In a microscope's focus drive, a worm on the knob shaft turns this wheel, which takes a rack pinion with it through a slip ring. Distances run along the wheel's axle from the back face of the guide on which it stands.

- Axle: steel, 7.95 mm; its 11 mm head begins at 19.2 mm
- Worm: steel, single start, module 1, 20° pressure angle, 12 mm pitch diameter; its axis crosses at 16 mm, 15 mm from the axle's
- Slip ring: 5 mm wide, from 0.5 to 5.5 mm, grips a 10.5 mm journal
- Pinion: 12 mm bore, sits on the ring and must not creep toward the worm
- Torque: 35 N x 11.25 mm = 394 N mm from the stage; 1.4 N m when a knob is forced at a stop and the ring slips
- Greased for life, 2,000 a year

The worm and its distance fix the teeth: 2 x 15 - 12 = 18 mm pitch diameter, so 18 teeth of module 1. They are hobbed at the worm's lead angle, atan(1/12) = 4.8°.

Wheel and journal are one turned piece, so the torque needs no key or pin between them. I take brass C360, which cuts cleanly and runs well on a steel worm and a steel axle.

The worst tooth load comes when the ring slips: 1,400 / 9 = 156 N. On a 6 mm face that is about 156 / (6 x 1 x 0.31) = 84 MPa in bending, which drawn brass carries.

The 10.5 mm journal leaves a wall of 1.25 mm round the 8 mm bore. Next to it a 13.5 mm collar begins at 5.5 mm from the guide; it is wider than the pinion's bore and so keeps ring and pinion from creeping toward the worm. The wheel is 18.9 mm long and has 0.3 mm of end float under the axle's head.

The part in FreeCAD (millimetres):

```python
"""Worm wheel. z = 0 is level with the worm's axis, 16 mm from the guide's back face; z runs away from the guide."""

import FreeCAD as App
import Part
from FreeCAD import Vector
from math import acos, atan, cos, degrees, pi, radians, sin, tan

UP = Vector(0, 0, 1)
MODULE = 0.5
BACKLASH = 0.05
GUIDE_BACK = 79
FOCUS_Y = 95
WORM_MODULE = 1
WORM_D = 12
WHEEL_TEETH = 18
LEAD_ANGLE = degrees(atan(WORM_MODULE / WORM_D))
WHEEL_BORE, SLIP_RING = 8, (12, 10.5)


def polar(r, angle, z):
    return Vector(r * cos(radians(angle)), r * sin(radians(angle)), z)


def rod(d, z0, z1):
    """A round bar or hole about z, from z0 to z1."""
    return Part.makeCylinder(d / 2, z1 - z0, Vector(0, 0, z0))


def gear(teeth, z0, z1, module, helix):
    """Involute teeth, 20 degrees; at mid width one tooth points along +x."""
    r = module * teeth / 2
    base, root, tip = r * cos(radians(20)), r - 1.25 * module, r + module

    def involute(q):
        a = acos(min(base / q, 1))
        return degrees(tan(a) - a)

    def half(q):
        return degrees((pi * module - BACKLASH * module / MODULE * 2) / 4 / r) + involute(r) - involute(q)

    twist = degrees((z1 - z0) * tan(radians(helix)) / r)
    low, edges = max(base, root), []
    for k in range(teeth):
        mid = 360 * k / teeth - twist / 2
        following = mid + 360 / teeth - half(low)
        rise, fall = ([polar(q, mid + s * half(q), z0) for q in (low, (low + tip) / 2, tip)] for s in (-1, 1))
        gap = [fall[0]]
        if root < low:
            gap += [polar(root, mid + half(low), z0), polar(root, following, z0)]
        gap.append(polar(low, following, z0))
        edges += [
            Part.Arc(*rise).toShape(),
            Part.makeLine(rise[2], fall[2]),
            Part.Arc(*fall[::-1]).toShape(),
        ]
        edges += [Part.makeLine(p, q) for p, q in zip(gap, gap[1:])]
    bottom = Part.Wire(edges)
    top = bottom.rotated(Vector(0, 0, 0), UP, twist).translated(UP * (z1 - z0))
    return Part.makeLoft([bottom, top], True, True)


WHEEL_BACK = GUIDE_BACK + 0.1 - FOCUS_Y
PINION_SPAN, WHEEL_SPAN = (WHEEL_BACK + 0.4, WHEEL_BACK + 5.4), (-3, 3)

a, b = WHEEL_SPAN
hub = rod(SLIP_RING[1], WHEEL_BACK, PINION_SPAN[1]).fuse(rod(13.5, PINION_SPAN[1], a))
part = hub.fuse(gear(WHEEL_TEETH, a, b, WORM_MODULE, LEAD_ANGLE))
part = part.cut(rod(WHEEL_BORE, WHEEL_BACK - 1, b + 1))

result = part
Part.show(result)
```
